The index finger carries a 323 g pipette by this part, which also houses the trigger and turns with it, 50° each way. Allow 10 N upwards at the finger, of 19 mm diameter.

Origin: the turning axis, at the underside of the lower bearing; y forward, z up.
- Bearing: split, bore 20.2, z = 0 to 2.2. A greased O-ring, 17.5 × 1.5, at z = 0.6 must be squeezed about 13% for friction.
- A rear guide rib, bore 27.7, lies at z = 10.4. A fixed shelf closes the top at z = 20.6.
- The handle's front skin is 14 to 18 mm from the axis at its window, z = 2.4 to 20.5, which stops an arm 7 mm wide at 50°. Beside the finger, at z = −7, the skin is 10.7 mm from the axis in front; with the arm turned 50°, it reaches 14.7 mm out along the arm.
- Ten leads pass along the axis.
- Switch board: 16 × 9 × 1, upright, front face at y = 7.9, lower edge at z = 11.2.
- Trigger: a blade 3.2 wide with its lower edge at z = 6.8, and a flange 6 × 1.2 at y = 10.4.

Board and trigger go in from above. 3,000 a year, wiped with ethanol.

I make bearing, housing and hook one ABS moulding, so that no joint lies between the hook and its bearing. A Ø27.4 drum stands on a Ø20 journal. The journal's groove is Ø17.6, which squeezes the ring to 1.3 mm in the 20.2 bore. A 14.6 mm bore lets the leads through.

A 7 mm wide arm leaves the drum through the window. Slots open at the top take the board, the trigger's flange and its blade; the fixed shelf then shuts them in, so neither needs a screw. The blade's slot is 3.7 mm wide at the top and leaves 1.65 mm of wall on each side there.

The hook starts below that slot, where the arm is solid. It curves forward and down, widening to 12.5 mm where the finger bears. Its root is an ellipse of 6.6 × 3.8 mm. With 10 N at the far end, 18 mm out, the stress is 180 / 9.4 = 19 MPa, well within ABS.

The turned position sets the hook's reach. At 50°, its inside, 33.9 mm from the axis, leaves 33.9 − 14.7 = 19.2 mm for the finger; straight ahead, it leaves 33.9 − 10.7 = 23.2 mm. A hook 4 mm shorter would take the finger straight ahead, but turned 50° it would leave only 29.9 − 14.7 = 15.2 mm, and a finger of 19 mm wouldn't go in.

CAD program (build123d, mm):

```python
"""Finger rest. A drum in the handle, whose pod carries hook and trigger. Trigger and board drop into its slots, and the fixed shelf shuts them in.

The turning axis stands at y = 22 here, and the underside of the lower bearing at z = 153.6."""

from math import cos, radians, sin, tan
from build123d import *

WALL = 1.6
DRAFT = 0.6  # degrees, on ribs, bosses and pockets
PLAY = 0.2
KEY_PLAY = 0.3  # between a flange and its seat, so that no switch is held down
SWITCH_H = 2.5
REST_Y = 22
JOURNAL_D = 20
JOURNAL_BORE = 14.6
GLAND_D = 17.6
GLAND_W = 2
BEARING_T = 2.2
REST_BEARING_Z = 153.6
REST_RING_Z = REST_BEARING_Z + 0.6
REST_JOURNAL_Z = REST_BEARING_Z - 1.6
DRUM_D = 27.4
DRUM_Z = REST_BEARING_Z + BEARING_T + PLAY
DRUM_TOP = 173.9
POD_W, POD_Y, POD_FLOOR = 7, 40.5, 160.3
HOOK_ROWS = [(39.6, 158.2, 0, 6.6, 3.8), (48, 158, 10, 12.5, 4), (52.3, 156.4, 35, 12.5, 4), (55.8, 152.9, 58, 10.5, 3.8), (57.4, 148.4, 80, 9, 3.5),
             (57.6, 144, 92, 7, 3), (57.4, 140.8, 95, 4, 2.2)]  # (y, z, droop, width, thickness): it takes a finger of 19, even when turned 50 degrees
TRIGGER_Z = 169.3
BLADE_W, TRIGGER_FLANGE = 3.2, (6, 1.2)
TRIGGER_BOARD, TRIGGER_BOARD_Y = (16, 9, 1), 29.9
TRIGGER_BACK = TRIGGER_BOARD_Y + SWITCH_H


def block(x, y, z):
    """A box between three pairs of coordinates."""
    return Solid.make_box(x[1] - x[0], y[1] - y[0], z[1] - z[0], Plane((x[0], y[0], z[0])))


def about(middle, size):
    return middle - size / 2, middle + size / 2


def pillar(x, y, z):
    """An upright bar or slot that narrows from z[0] to z[1]."""
    with BuildPart() as bar:
        with BuildSketch(Plane.XY.offset(z[0])), Locations((sum(x) / 2, sum(y) / 2)):
            Rectangle(x[1] - x[0], y[1] - y[0])
        extrude(amount=z[1] - z[0], taper=DRAFT)
    return bar.part


def mirror_x(shape):
    return shape.mirror(Plane.YZ)


def post(start, d, length, way=(0, 0, 1), draft=-DRAFT):
    """A round post or hole that narrows along its way (widens, with a positive draft)."""
    at = Plane(start, z_dir=way)
    return Solid.make_cone(d / 2, d / 2 + length * tan(radians(draft)), length, at) if draft else Solid.make_cylinder(d / 2, length, at)


def turned(*profile):
    """A solid of revolution about z from (radius, z) corners."""
    with BuildPart() as part:
        with BuildSketch(Plane.XZ):
            Polygon(*profile, align=None)
        revolve(axis=Axis.Z)
    return part.part


def gland(z):
    """The (radius, z) corners of a friction ring's groove in its journal."""
    low, high = about(z, GLAND_W)
    return [(JOURNAL_D / 2, low - 0.1), (GLAND_D / 2, low), (GLAND_D / 2, high), (JOURNAL_D / 2, high + 0.1)]


journal, drum, end, floor = JOURNAL_D / 2, DRUM_D / 2, REST_JOURNAL_Z, DRUM_Z + WALL
wide, tall, thick = TRIGGER_BOARD
slot_y = TRIGGER_BOARD_Y - thick / 2
cheek = pillar((wide / 2 - 1.4, drum), about(slot_y, 4), (floor - 0.1, DRUM_TOP + 0.1))
with BuildPart() as rest:
    for y, z, droop, width, thickness in HOOK_ROWS:
        with BuildSketch(Plane((0, y, z), (1, 0, 0), (0, cos(radians(droop)), -sin(radians(droop))))):
            Ellipse(width / 2, thickness / 2)
    loft()
    fillet(rest.faces().sort_by(Axis.Z)[0].edges(), 0.5)
    with BuildPart() as pod:
        add(block(about(0, POD_W), (REST_Y, POD_Y), (DRUM_Z + PLAY, DRUM_TOP)))
        fillet(pod.edges().filter_by(Axis.Y).group_by(Axis.Z)[0], 1.2)
    with Locations((0, REST_Y, 0)):
        add(turned((0, end), (journal, end), *gland(REST_RING_Z), (journal, DRUM_Z), (drum, DRUM_Z + PLAY - 0.02), (drum, DRUM_TOP), (0, DRUM_TOP)))
    add(post((0, REST_Y, DRUM_TOP), DRUM_D - 2.8, DRUM_TOP - floor, (0, 0, -1)).cut(cheek, mirror_x(cheek)), mode=Mode.SUBTRACT)
    add(post((0, REST_Y, floor), JOURNAL_BORE, floor - end, (0, 0, -1)), mode=Mode.SUBTRACT)
    add([pillar(about(0, wide + 0.5), about(slot_y, thick + 0.3), (DRUM_TOP, TRIGGER_Z - tall / 2)),
         pillar(about(0, TRIGGER_FLANGE[0] + 0.7), (TRIGGER_BOARD_Y, TRIGGER_BACK + TRIGGER_FLANGE[1] + KEY_PLAY), (DRUM_TOP, floor)),
         pillar(about(0, BLADE_W + 0.5), (REST_Y, POD_Y + 0.5), (DRUM_TOP, POD_FLOOR))], mode=Mode.SUBTRACT)

result = rest.part
```
